A rotary table for marble blocks of 45 kN has a welded frame, and along each of its two long sides a member must carry two levelling feet, M24, at 435 mm either side of its middle. Four cross members, 80 wide and 120 mm high, butt against its inner side at ±270 and ±810 mm; only the inner two stand directly over supports, and a stone may rest on two feet alone, with 22.5 kN on each. The feet screw into blocks welded on top, and their stems must be free to go down past them; slurry runs over everything, and 40 are needed a year.

With 22.5 kN on a foot 165 mm beyond the inner cross member, the bending moment is 3.7 kN m. An 80 × 120 × 6 mm hollow section in S235 has a section modulus of about 68 cm³ and sees about 55 MPa, a quarter of yield. Its 120 mm height matches the cross members, so the frame is flush above and below.

The closed section also resists twisting, which it must, because the cross members hold it from one side only. It is sawn to 1,700 mm, so that it ends flush with the outer cross members.

Two 25 mm holes go through the top wall only, at ±435 mm, and let the M24 stems sink into the hollow. The lower wall stays whole. Stock tube needs only a saw and a drill, and the paint follows after welding. It does not reach the hollow, which would stay bare steel, and slurry gets in at the open ends and past the stems' threads. The inside is therefore sprayed with cavity wax from both ends after painting, and the ends stay open as drains, through which the wax can also be renewed.

The part in build123d (millimetres):

```python
"""Beam. It lies along z, with its middle at the origin and its top toward +y."""

import math
from collections import namedtuple
from build123d import *

PITCH = {3: 0.5, 4: 0.7, 5: 0.8, 6: 1, 8: 1.25, 10: 1.5, 12: 1.75, 16: 2, 20: 2.5, 24: 3}
BEAM = (80, 120, 6)
BEAM_LENGTH = 1700
PAD_X = 435
Holes = namedtuple("Holes", "plane points d depth kind", defaults=("through",))  # through, blind, tap, tap through, tap fine, ream, ream through, counterbore, pointed
WAYS = {"+X": (1, 0, 0), "-X": (-1, 0, 0), "+Y": (0, 1, 0), "-Y": (0, -1, 0), "+Z": (0, 0, 1), "-Z": (0, 0, -1)}
CENTRE = [(0, 0)]


def facing(way, x=0, y=0, z=0):
    return Plane((x, y, z), x_dir=(0, 1, 0) if "X" in way else (1, 0, 0), z_dir=WAYS[way])


def polar(r, angle, about=(0, 0)):
    return about[0] + r * math.cos(math.radians(angle)), about[1] + r * math.sin(math.radians(angle))


def drilled_depth(holes):
    return holes.depth + (3 * PITCH[holes.d] if holes.kind == "tap" else 0)


def chamfered(profile, size):
    """An anticlockwise profile of (radius, z) with its square outside corners broken."""
    out = []
    for a, b, c in zip(profile[-1:] + profile, profile, profile[1:] + profile[:1]):
        u, v = Vector(b) - Vector(a), Vector(c) - Vector(b)
        if size and b[0] > 0 and u.normalized().cross(v.normalized()).Z > 0.99 and min(u.length, v.length) > 2.2 * size:
            out += [tuple(Vector(b) - u.normalized() * size)[:2], tuple(Vector(b) + v.normalized() * size)[:2]]
        else:
            out.append(b)
    return out


def outline(points, plane=Plane.XY):
    """A polygon; a third figure at a corner is its radius."""
    if sum(a[0] * b[1] - a[1] * b[0] for a, b in zip(points, points[1:] + points[:1])) < 0:
        points = points[::-1]
    with BuildSketch(plane) as sketch:
        Polygon(*[p[:2] for p in points], align=None)
        for p in points:
            if len(p) > 2:
                fillet(sketch.vertices().sort_by_distance((p[0], p[1], 0))[0], p[2])
    return sketch.sketch


def pear(a, d_a, b, d_b, plane=Plane.XY):
    """Two circles on the x axis, a before b, and their tangents."""
    angle = 90 + math.degrees(math.asin((d_b - d_a) / 2 / (b - a)))
    with BuildSketch(plane) as sketch:
        with BuildLine():
            front = ThreePointArc(*[polar(d_b / 2, t, (b, 0)) for t in (-angle, 0, angle)])
            rear = ThreePointArc(*[polar(d_a / 2, t, (a, 0)) for t in (angle, 180, -angle)])
            Line(front @ 1, rear @ 0)
            Line(rear @ 1, front @ 0)
        make_face()
    return sketch.sketch


def turned(profile, plane=Plane.XY, lead=0, mode=Mode.ADD):
    section = Plane(plane.origin, x_dir=plane.x_dir, z_dir=-plane.y_dir)
    revolve(outline(chamfered(profile, lead) if lead else profile, section), Axis(plane.origin, plane.z_dir), mode=mode)


def disc(plane, d, height, points=CENTRE, bore=0, taper=0, mode=Mode.ADD):
    with BuildSketch(plane) as sketch:
        with Locations(*points):
            Circle(d / 2)
            if bore:
                Circle(bore / 2, mode=Mode.SUBTRACT)
    extrude(sketch.sketch, height, taper=taper, mode=mode)


def slab(plane, width, depth, height, radius=0, points=CENTRE, taper=0, mode=Mode.ADD):
    with BuildSketch(plane) as sketch:
        with Locations(*points):
            RectangleRounded(width, depth, radius) if radius else Rectangle(width, depth)
    extrude(sketch.sketch, height, taper=taper, mode=mode)


def machine(features):
    """Cuts seats and holes. Threads are drawn at their major diameter."""
    for f in features:
        if isinstance(f, Holes) and (f.kind == "pointed" or f.kind == "ream" and f.d > 25):
            turned([(0, -f.depth - 0.3 * f.d), (f.d / 2, -f.depth), (f.d / 2, 1), (0, 1)], f.plane, mode=Mode.SUBTRACT)
        elif isinstance(f, Holes):
            disc(f.plane.offset(0.5), f.d, -f.depth - 0.5, f.points, mode=Mode.SUBTRACT)
            if f.kind == "tap":
                disc(f.plane, f.d - PITCH[f.d], -drilled_depth(f), f.points, mode=Mode.SUBTRACT)
        elif f.length:
            extrude(pear(-f.length / 2, f.d, f.length / 2, f.d, f.plane), f.height, dir=f.plane.z_dir, mode=Mode.SUBTRACT)
        elif f.lead:
            r = f.d / 2
            turned([(0, 0), (r, 0), (r, f.lead - 1), (r + 1.5, f.lead + 0.5), (0, f.lead + 0.5)], f.plane, mode=Mode.SUBTRACT)
        else:
            disc(f.plane, f.d, f.height, mode=Mode.SUBTRACT)


BEAM_CUTS = [Holes(facing("+Y", y=BEAM[1] / 2), [(0, PAD_X), (0, -PAD_X)], 25, BEAM[2])]
size = BEAM
z0 = -BEAM_LENGTH / 2
z1 = BEAM_LENGTH / 2
features = BEAM_CUTS

width, depth, wall = size
with BuildPart() as part:
    slab(Plane.XY.offset(z0), width, depth, z1 - z0, 2 * wall)
    slab(Plane.XY.offset(z0), width - 2 * wall, depth - 2 * wall, z1 - z0, wall, mode=Mode.SUBTRACT)  # waxed inside after painting; the open ends are drains
    machine(features)

result = part.part
```
